Posts hold the equipment decks of an indoor robot one above the other and pass on the loads of everything above. Each robot has eight, so 2,400 are needed a year.

- Faces of the plates that each post joins: 195 apart.
- The plates have 9 mm holes. M8 screws or studs enter each end of the post by up to 18.
- Of the clamped plates, both decks are soft aluminium, 3 mm thick, with a yield of about 190 MPa. Screws are drawn to 10 kN.
- Load on one post: 500 N push or pull along it, and 15 N sideways at its top.
- Some posts are screwed onto a stud, so a fitter must be able to turn and hold them by hand.
- Damp indoor air.

The working loads are slight. 15 N over 195 mm bends a 16 mm bar with about 7 MPa. The diameter follows from the clamping instead. With 0.5 mm chamfers and a 9 mm hole in the plate, a 16 mm post bears on 113 mm², or 88 MPa at 10 kN. A 12 mm post would bear on 31 mm² and crush the aluminium at over 300 MPa.

At 2,400 a year this is lathe work from bright bar. Free-cutting steel suits it, since both ends are faced, chamfered and tapped M8. The threads are 20 deep, with the drill going 4 further, so a stud that enters by 18 never bottoms. All posts are alike from either end.

A 5 mm cross hole at mid-length takes a tommy bar for tightening. It lies far from both threads. Zinc plating keeps off rust.

CAD program (CadQuery, mm):

```python
"""Pillar."""

import cadquery as cq

PILLAR_D = 16
PILLAR_L = 195
PILLAR_THREAD = 20
TOMMY_HOLE = 5

pillar = (
    cq.Workplane("XY")
    .circle(PILLAR_D / 2)
    .extrude(PILLAR_L)
    .faces("<Z or >Z")
    .edges()
    .chamfer(0.5)
)
for end in (">Z", "<Z"):
    pillar = pillar.faces(end).workplane(origin=(0, 0, 0)).hole(8, PILLAR_THREAD)
    pillar = pillar.faces(end).workplane(origin=(0, 0, 0)).hole(6.8, PILLAR_THREAD + 4)

tommy_hole = (
    cq.Workplane("XZ", origin=(0, 0, PILLAR_L / 2))
    .circle(TOMMY_HOLE / 2)
    .extrude(PILLAR_D, both=True)
)

result = pillar.cut(tommy_hole)
```
